A drawing toy's floor tub (20,000 a year) carries its insides, a child's 50 N lean, and the cell's 250 N in a fall. In mm (y back, z above ground) it takes dome posts at z 61 on (±62, -21) and (±46, 47.5), drive-frame legs at (±17, -34 ±19.5), z 19, Ø20 ball units at (±51.5, 26), an 18.5 x 69 cell along x at (-8, 4), removable from below, a Ø28 speaker at (0, 39), 4.3 x 6 edge sensors at (±54, -39.5) and (±55.5, 42), a main board on (±14, 4) and (±30, 44), z 40, and a rear board on (±15, 57.5), z 23.4, with switch, lamps and USB-C (plug 12.35 x 6.5). Wheels 32 x 12 at (±43.5, -34, 16) and a Ø15.6 pen sleeve at (0, -34) pass its floor; the rim meets a 156 x 149 body at z 34.3 (front 27.8).

Almost everything in the toy needs a seat here, so one ABS moulding with bosses, cups and pockets replaces a frame and its brackets. The outer wall is 2.2 mm.

Hollow towers rise to the dome's posts. Screws go up inside them from below, and none shows from above or from the side.

The cell lies in a bay that opens downward. Four windows along the bay's front edge take a door's hooks, and two bosses behind it take brass inserts, since this door is opened again and again. Thread-forming screws, which are seldom undone, go straight into the other bosses.

Each ball unit drops into a cup whose lip holds it from below. The sensors are pressed between small ribs that stand 0.12 mm into them, which spares eight screws. Five slots let the speaker sound through the floor.

The USB window is 13.35 x 7.5 mm, half a millimetre clear of the plug all round. It faces backward with those for switch and lamps, so one side core forms them all.

The model, in CadQuery:

```python
"""Base."""

import math
import cadquery as cq

WALL = 2.2
INNER_WALL = 1.8
RIB = 1.2
DRAFT = 1.0
PIN_DRAFT = 0.6
WALL_ROUND, RIB_ROUND = INNER_WALL / 2, 0.5  # inside corners between walls, and at the roots of ribs and posts
PLAY = 0.1
BIG_BOSS, BIG_PILOT, BIG_CLEAR, BIG_HEAD_ROOM = 6.0, 2.35, 3.2, 6.4  # for 2.9 thread-forming screws
SMALL_BOSS = 4.4
SMALL_PILOT = 1.8
CRUSH, CRUSH_RIB = 0.12, 0.5  # ribs of a press fit: how far each stands into the other piece, and its radius
BOARD = 1.6
FAR = 200
HALF_WIDTH, FRONT, REAR = 78, -73.5, 75.5
FLOOR_Z, WAIST_Z, CROWN_Z, CROWN_Y = 7, 43, 128, -9
FLOOR_HALF_WIDTH, FLOOR_FRONT, FLOOR_REAR = 58, -48, 60
PLAN_POWER, FLOOR_POWER, TUB_POWER, CROWN_POWER = 2.12, 2.5, 2.25, 2.15  # 2 is an ellipse, more is fuller
SIDE_POWER, FRONT_POWER, REAR_POWER = 1.7, 1.42, 1.25
LOWER_SEAM_Z, DIP_Z, DIP_HALF = 34.3, 27.8, 24
SEAM_GAP, TONGUE, REBATE = 0.3, 2.5, 1.1
FLOOR_TOP = FLOOR_Z + WALL
AXLE_Y = -34
WHEEL_X = 43.5
WHEEL_D = 32
TYRE_WIDTH = 12
SCOOP, SCOOP_X, SCOOP_Z = (29, 38), 56, 13  # the base is scooped out round each wheel
BALL_X = 51.5
BALL_Y = 26
BALL_LIP_Z = 6.2
CASTER_D = 20
CASTER_SHOULDER = 8.8
CASTER_NOSE = (6.4, 3.8)
CUP_D, BALL_CAP_Z, BALL_CAP_PITCH, BALL_CAP_TURN = CASTER_D + 4 * PLAY, 18.1, 27, 30
BALL_DROP = 0.7
LEGS, LEG_Z = [(x, AXLE_Y + y) for y in (-19.5, 19.5) for x in (-17, 17)], 19
SLEEVE_D = 15.6
TOWERS, TOWER_Z = [(-62, -21), (62, -21), (-46, 47.5), (46, 47.5)], 61
WELL, WELL_Z = (20.5, 46), 23.5  # a finger fits before and behind the marker
CELL_D, CELL_LENGTH, CELL_X = 18.5, 69, -8
BAY = (86, 19)
BAY_Y = 4
DOOR = (91, 24)
DOOR_Z = 11.8
PAD_FITTED = 2.7
BAY_Z = DOOR_Z + PAD_FITTED + CELL_D
DOOR_HOOKS = (-35, -19, 19, 35)
DOOR_HOOK = (10, 2.4, 1.8)
NAIL_NOTCH = (14, 5)
DOOR_SCREWS = [(x, BAY_Y + 14.8) for x in (-24, 24)]
DOOR_EAR = 5.3
THREAD_ROOM = (4.4, 4.2)
INSERT = (4, 4)
RIBBON_X, RIBBON = 20.5, (10, 0.15)
CELL_SOCKET_X = 38.5
PLUG_WAY, PLUG_WAY_X = (10.6, 6.4), 35.9  # the way through the bay's roof for the JST XH plug on the lead of the cell's socket; it lies across the socket's seat, so that the socket keeps a ledge at each end
SPEAKER_D, SPEAKER_HEIGHT, SPEAKER_Y, CLAMP_PITCH = 28, 5, 39, 39
SPEAKER_PAD_FITTED = 2.1
SENSORS = {f"{end} {hand} sensor": (side * x, y) for end, x, y in (("front", 54, -39.5), ("rear", 55.5, 42)) for hand, side in (("left", 1), ("right", -1))}
SENSOR = (4.3, 6, 3.75)
SENSOR_Z = 16
SENSOR_WINDOW = (3, 5)
MAIN_Y = 22
MAIN_Z = 40
MAIN_SCREWS = [(-14, -18), (14, -18), (-30, 22), (30, 22)]
PORT_BOARD, PORT_Y, PORT_Z = (38, 20), 58.5, 23.4
PORT_SCREWS = [(-15, -1), (15, -1)]
USB_AT = (7, 7.5)
SWITCH_AT = (-7.5, 7)
SWITCH_TRAVEL = 2
USB_SHELL, SWITCH_BODY = (8.94, 7.35, 3.2), (8.6, 4.4, 4.4)  # USB Type-C receptacle; OS102011MA1Q slide switch
SLIDER = (5, 4.2)
WINDOW_PLAY = 0.5
CHARGE_LAMPS, LAMP_WINDOW = [(-16.3, 7.2), (16.3, 7.2)], (2, 2.6)
JST_SERIES = {"XH": ((3, 5), 2.5, 4.9, 5.75, 7), "PH": ((2, 3, 4, 5), 2, 3.9, 4.5, 6), "ZH": ((2, 3), 1.5, 3, 3.5, 4.5)}  # ways, pitch, ends, depth, height
JST = {f"{series}{ways}": (ways, *sizes) for series, (counts, *sizes) in JST_SERIES.items() for ways in counts}
UP = (0, 0, 1)
DOWN = (0, 0, -1)
LEFT = (1, 0, 0)
BACK = (0, 1, 0)


def rise(length, angle=DRAFT):
    return length * math.tan(math.radians(angle))


def group(shapes):
    """Several shapes on one workplane, to be joined or cut together."""
    return cq.Workplane().newObject(list(shapes))


def new_edges(body, *pieces):
    """The edges of body that lie on no edge of the pieces it was made from."""
    old = [edge for piece in pieces for edge in piece.Edges()]
    return body.newObject(cq.Compound.makeCompound(body.val().Edges()).cut(*old).Edges())


def cut_rounded(body, tools, radius):
    """Cut the tools out of body and round the edges along which they meet it."""
    rest = body.cut(group(tools))
    return new_edges(rest, body.val(), *tools).fillet(radius).clean()


def peg(at, d, length, way=UP, draft=PIN_DRAFT):
    """A boss or a cored hole: d across at its start, widening along way by its draft."""
    at, way = cq.Vector(*at), cq.Vector(*way)
    if draft:
        return cq.Solid.makeCone(d / 2, d / 2 + rise(length, draft), length, at, way)
    return cq.Solid.makeCylinder(d / 2, length, at, way)


def pilot(at, d, length, way=UP):
    """A cored hole for a thread-forming screw, which narrows from its mouth."""
    return peg(at, d, length, way, -PIN_DRAFT)


def pad(at, size, length, way=UP, draft=DRAFT, corner=0.0, rim=0.0):
    """A rib, block or pocket: size at its start, widening along way by its draft. corner rounds the edges along it, rim those of its start."""
    way, more = cq.Vector(*way), rise(length, draft)
    end = cq.Plane(cq.Vector(*at) + way * length, cq.Vector(*LEFT), way * -1)
    part = cq.Workplane(end).rect(size[0] + 2 * more, size[1] + 2 * more).extrude(length, taper=draft)
    if corner:
        part = part.edges().filter(lambda edge: abs(edge.tangentAt(0).dot(way)) > 0.9).fillet(corner)
    if rim:
        part = part.faces(cq.selectors.DirectionMinMaxSelector(way, False)).edges().fillet(rim)
    return part.val()


def socket_width(kind):
    ways, pitch, ends = JST[kind][:3]
    return (ways - 1) * pitch + ends


def oval(powers, count=28):
    """Points round a unit superellipse, from the top; one power for its upper and one for its lower half."""
    points = []
    for k in range(count):
        u, v = -math.sin(k * math.tau / count), math.cos(k * math.tau / count)
        power = powers[v < 0]
        radius = (abs(u) ** power + abs(v) ** power) ** (-1 / power)
        points.append((u * radius, v * radius))
    return points


def loop(points):
    spline = cq.Edge.makeSpline([cq.Vector(*point) for point in points], periodic=True, parameters=list(range(len(points) + 1)))
    return cq.Wire.assembleEdges([spline])


def plan(z, inset):
    """The body's section at height z, inset from its outside: half width, front, rear and fullness."""
    half, front, rear = HALF_WIDTH - inset, FRONT + inset, REAR - inset
    if z >= WAIST_Z:
        t = (z - WAIST_Z) / (CROWN_Z - inset - WAIST_Z)
        side, fore, aft = ((1 - t**power) ** (1 / CROWN_POWER) for power in (SIDE_POWER, FRONT_POWER, REAR_POWER))
        return half * side, CROWN_Y + (front - CROWN_Y) * fore, CROWN_Y + (rear - CROWN_Y) * aft, PLAN_POWER
    t = min((WAIST_Z - z) / (WAIST_Z - FLOOR_Z - inset), 1)
    full = math.sqrt(1 - t**TUB_POWER)
    sizes = [low + (high - low) * full for low, high in ((FLOOR_HALF_WIDTH, half), (FLOOR_FRONT, front), (FLOOR_REAR, rear))]
    return *sizes, PLAN_POWER + (FLOOR_POWER - PLAN_POWER) * t * t


def section(z, half, front, rear, power):
    return loop([(half * u, (front + rear + (rear - front) * v) / 2, z) for u, v in oval((power, power))])


def skin(inset=0.0):
    """The whole body as one solid, from which dome, belt, base, lens and flank plate are cut."""
    tub = [WAIST_Z - (WAIST_Z - FLOOR_Z - inset) * math.cos(math.radians(angle)) for angle in (0, *range(14, 90, 13))]
    dome = [WAIST_Z + (CROWN_Z - inset - WAIST_Z) * math.sin(math.radians(5.5 * k)) for k in range(17)]
    return cq.Solid.makeLoft([section(z, *plan(z, inset)) for z in tub + dome])


def under_lower_seam(lift=0.0):
    level = LOWER_SEAM_Z + lift
    flank = [(DIP_HALF * 0.65, level - 2.4), (DIP_HALF, level)]
    dip = (
        cq.Workplane("XZ")
        .moveTo(-DIP_HALF, level)
        .spline([*[(-x, z) for x, z in flank[::-1]], (0, DIP_Z + lift), *flank], tangents=[(1, -0.1), (1, 0.1)])
        .lineTo(DIP_HALF, level + 5)
        .lineTo(-DIP_HALF, level + 5)
        .close()
        .extrude(FAR)
    )
    return cq.Workplane("XY", origin=(0, 0, level - FAR)).box(2 * FAR, 2 * FAR, FAR, centered=(True, True, False)).cut(dip)


def cell_bay(grow):
    return pad((0, BAY_Y, BAY_Z + grow), (BAY[0] + 2 * grow, BAY[1] + 2 * grow), BAY_Z, DOWN, corner=1.5 + grow, rim=WALL_ROUND + grow)


def door_recess(grow):
    """With room for the door's ears, and a notch for a nail."""
    return [
        pad((0, BAY_Y, DOOR_Z + grow), [size + 2 * grow for size in DOOR], DOOR_Z, DOWN, corner=4 + grow),
        *(peg((x, y, DOOR_Z + grow), 2 * (DOOR_EAR + grow), DOOR_Z, DOWN, DRAFT) for x, y in DOOR_SCREWS),
        pad((0, BAY_Y + DOOR[1] / 2 + 1.6, DOOR_Z + 1.5 + grow), [size + 2 * grow for size in NAIL_NOTCH], DOOR_Z, DOWN, corner=2 + grow),
    ]


def pen_well(grow):
    width = WELL[0] + 2 * grow
    return pad((0, AXLE_Y, WELL_Z + grow), (width, WELL[1] + 2 * grow), WELL_Z, DOWN, corner=width / 2 - 0.5, rim=WALL_ROUND + grow)


def wheel_scoops(grow, draft=DRAFT):
    return [pad((side * SCOOP_X, AXLE_Y, SCOOP_Z + grow), (SCOOP[0] + 2 * grow, SCOOP[1] + 2 * grow), SCOOP_Z, DOWN, draft, corner=5 + grow) for side in (-1, 1)]


def screw_towers(grow):
    return [peg((x, y, TOWER_Z - INNER_WALL + grow), BIG_HEAD_ROOM + 1.6 * grow, TOWER_Z - 4, DOWN) for x, y in TOWERS]


def base_pockets(grow):
    """What is hollowed from underneath."""
    return [cell_bay(grow), *door_recess(grow), pen_well(grow), *wheel_scoops(grow), *screw_towers(grow)]


BALLS = [(side * BALL_X, BALL_Y) for side in (1, -1)]
BALL_CAPS = [cq.Location(cq.Vector(x, y, BALL_CAP_Z), cq.Vector(*UP), math.copysign(BALL_CAP_TURN, x)) for x, y in BALLS]
BALL_CAP_SCREWS = [(cap * cq.Location(cq.Vector(0, side * BALL_CAP_PITCH / 2, 0))).toTuple()[0] for cap in BALL_CAPS for side in (-1, 1)]
CLAMP_SCREWS = [(side * CLAMP_PITCH / 2, SPEAKER_Y, FLOOR_TOP + SPEAKER_HEIGHT + SPEAKER_PAD_FITTED) for side in (-1, 1)]
MAIN_POSTS = [(x, MAIN_Y + y, MAIN_Z) for x, y in MAIN_SCREWS]
PORT_POSTS = [(x, PORT_Y + y, PORT_Z) for x, y in PORT_SCREWS]
USB_MOUTH = (USB_AT[0], PORT_Y + PORT_BOARD[1] / 2, PORT_Z + BOARD + USB_SHELL[2] / 2)
SWITCH_MOUTH = (SWITCH_AT[0], PORT_Y + PORT_BOARD[1] / 2, PORT_Z + BOARD + SWITCH_BODY[2] / 2)


def port_windows():
    """Openings in the rear wall for a USB Type-C plug's overmould (12.35 x 6.5), the slider and the two charge lamps."""
    more = 2 * WINDOW_PLAY
    return [
        pad(USB_MOUTH, (12.35 + more, 6.5 + more), 40, BACK, corner=2.5),
        pad(SWITCH_MOUTH, (SLIDER[0] + SWITCH_TRAVEL + more, SLIDER[1] + more), 40, BACK, corner=1),
        *(pad((x, USB_MOUTH[1], PORT_Z + BOARD + 0.5), LAMP_WINDOW, 40, BACK, corner=0.8) for x, _ in CHARGE_LAMPS),
    ]


def hook_windows():
    """The door's hooks lie on the sills of these windows, which the core forms from above."""
    return [pad((x, BAY_Y - DOOR[1] / 2 - 1.2, DOOR_Z - DOOR_HOOK[2] - PLAY), (DOOR_HOOK[0] + 0.6, 2.8), 5) for x in DOOR_HOOKS]


def caster_room(drop):
    """The inside of a ball's cup, whose lip stops the housing's nose after it has sunk by drop."""
    slope = (CASTER_SHOULDER - CASTER_NOSE[1]) / (CASTER_D / 2 - CASTER_NOSE[0])
    cone = [(radius, CASTER_SHOULDER - drop + (radius - CASTER_D / 2) * slope) for radius in (CASTER_D / 2 - 1, CUP_D / 2)]
    profile = [(0, 0), (cone[0][0], 0), *cone, (CUP_D / 2 + rise(11, PIN_DRAFT), cone[1][1] + 11), (0, cone[1][1] + 11)]
    return cq.Workplane("XZ").polyline(profile).close().revolve(360, (0, 0, 0), (0, 1, 0)).val()


def crush_seat(at, size, depth, way=UP):
    """A pocket with four ribs, between which a part of that size is pressed down to at."""
    ribs = cq.Workplane().rarray(size[0] + 2 * (CRUSH_RIB - CRUSH), size[1] / 2, 2, 2).circle(CRUSH_RIB).extrude(depth - 1)
    pocket = cq.Workplane(obj=pad((0, 0, 0), (size[0] + PLAY, size[1] + PLAY), depth + 1)).cut(ribs)
    return pocket.val().moved(cq.Location(cq.Plane(at, LEFT, way)))


def sensor_pocket(at):
    """A sensor stands on the ledge round its window."""
    window = pad((*at, 5), SENSOR_WINDOW, SENSOR_Z - 4, draft=PIN_DRAFT, corner=1.2)
    return cq.Workplane(obj=crush_seat((*at, SENSOR_Z), SENSOR, SENSOR[2])).union(group([window])).val()


braced = [(at, at[2], 5.9) for at in BALL_CAP_SCREWS] + [(at, PORT_Z, 10) for at in PORT_POSTS]  # top of the boss, its height, depth of its hole
free = [(at, at[2], 5.9) for at in CLAMP_SCREWS] + [(at, MAIN_Z - BAY_Z, 5.6) for at in MAIN_POSTS[:2]] + [(at, MAIN_Z, 17) for at in MAIN_POSTS[2:]]
cups = [peg((x, y, BALL_CAP_Z), CUP_D + 3.2, BALL_CAP_Z - 4, DOWN) for x, y in BALLS]
holders = [pad((*at, SENSOR_Z + SENSOR[2]), (SENSOR[0] + 2.6, SENSOR[1] + 2.6), 11, DOWN, PIN_DRAFT) for at in SENSORS.values()]
insert_z, park, parked = DOOR_Z + THREAD_ROOM[1], (CELL_SOCKET_X, BAY_Y, BAY_Z), (JST["XH3"][3], socket_width("XH3"))

above = cq.Workplane().box(FAR, FAR, FAR, centered=(True, True, False)).cut(under_lower_seam(-SEAM_GAP / 2))
room = cq.Workplane(obj=skin(REBATE)).cut(under_lower_seam(-TONGUE))
room = room.union(group([skin(WALL), above.val()]))
room = room.cut(group(wheel_scoops(INNER_WALL)))
room = cut_rounded(room, [pen_well(INNER_WALL), *screw_towers(INNER_WALL)], WALL_ROUND)
room = cut_rounded(room, cups, RIB_ROUND)
room = room.cut(group([cell_bay(INNER_WALL), *door_recess(INNER_WALL), *holders]))
posts = [peg((x, y, LEG_Z), BIG_BOSS, LEG_Z, DOWN) for x, y in LEGS] + [peg(at, SMALL_BOSS, height, DOWN) for at, height, _ in free]
room = cut_rounded(room, posts, RIB_ROUND)
room = room.cut(group(peg(at, SMALL_BOSS, height, DOWN) for at, height, _ in braced))
room = room.cut(group(pad((x, y, z - 2.5), (RIB, 12), z, DOWN, PIN_DRAFT) for x, y, z in PORT_POSTS))  # they take the push of a plug
room = room.cut(group(peg((x, y, insert_z + 6.8), INSERT[0] + 4, 11, DOWN) for x, y in DOOR_SCREWS))
speaker_ring = peg((0, SPEAKER_Y, FLOOR_TOP + 2.5), SPEAKER_D + 0.6 + 2 * RIB, 4, DOWN).cut(peg((0, SPEAKER_Y, FLOOR_Z), SPEAKER_D + 0.5, 6))
room = room.cut(group([speaker_ring]))

base = (
    cq.Workplane(obj=skin())
    .union(group(peg((x, y, BALL_LIP_Z), CUP_D, 5, draft=18) for x, y in BALLS))
    .cut(room)
    .cut(group(base_pockets(0)))
)
for side in (-1, 1):  # end stops of the cell
    stop = pad((CELL_X + CELL_LENGTH / 2 + 1.5, BAY_Y + side * (BAY[1] / 2 - 1.5), DOOR_Z + 6), (1.6, 5), BAY_Z - DOOR_Z - 5.5, draft=PIN_DRAFT)
    stopped = base.union(group([stop]))
    roots = new_edges(stopped, base.val(), stop).filter(lambda edge: edge.positionAt(0.5).z > DOOR_Z + 7 and abs(edge.tangentAt(0.5).x) < 0.5)
    base = roots.fillet(RIB_ROUND).clean()
base = base.union(group([pad((CELL_SOCKET_X + 0.5, BAY_Y, BAY_Z - 3), (parked[0] + 2 * RIB + 1.4, parked[1] + 2 * RIB + 0.4), 3.5)]))  # it parks the cell's socket
base = base.cut(group(caster_room(drop).moved(cq.Location(cq.Vector(*at, 0))) for at, drop in zip(BALLS, (BALL_DROP, PLAY / 2))))

openings = [pad((side * WHEEL_X, AXLE_Y, 5), (TYRE_WIDTH + 2, WHEEL_D + 1.5), 16, corner=5) for side in (-1, 1)]
openings += [sensor_pocket(at) for at in SENSORS.values()]
openings += [pad((5 * k, SPEAKER_Y, 5), (2, 20 - 2 * k * k), 6, corner=0.8) for k in range(-2, 3)]
openings.append(peg((0, AXLE_Y, WELL_Z - 1), SLEEVE_D + 1.2, 4, draft=0))
openings.append(crush_seat(park, parked[::-1], 3, DOWN).rotate(cq.Vector(*park), cq.Vector(*park) + cq.Vector(*UP), 90))
openings += [pad((PLUG_WAY_X, BAY_Y, BAY_Z), PLUG_WAY, 4, way, draft) for way, draft in ((UP, 0), (DOWN, DRAFT))]
openings.append(pad((RIBBON_X, BAY_Y, BAY_Z), (RIBBON[0] + 1, 8), 2 * RIBBON[1], draft=0))
base = base.cut(group(openings + port_windows() + hook_windows()))

holes = [peg((x, y, TOWER_Z), BIG_CLEAR, 3, DOWN, 0) for x, y in TOWERS] + [pilot((x, y, LEG_Z), BIG_PILOT, 8.4, DOWN) for x, y in LEGS]
holes += [pilot(at, SMALL_PILOT, depth, DOWN) for at, _, depth in braced + free]
holes += [pilot((x, y, DOOR_Z), *THREAD_ROOM) for x, y in DOOR_SCREWS] + [peg((x, y, insert_z), INSERT[0], INSERT[1] + 1.2, draft=0) for x, y in DOOR_SCREWS]
base = base.cut(group(holes))

result = base
```
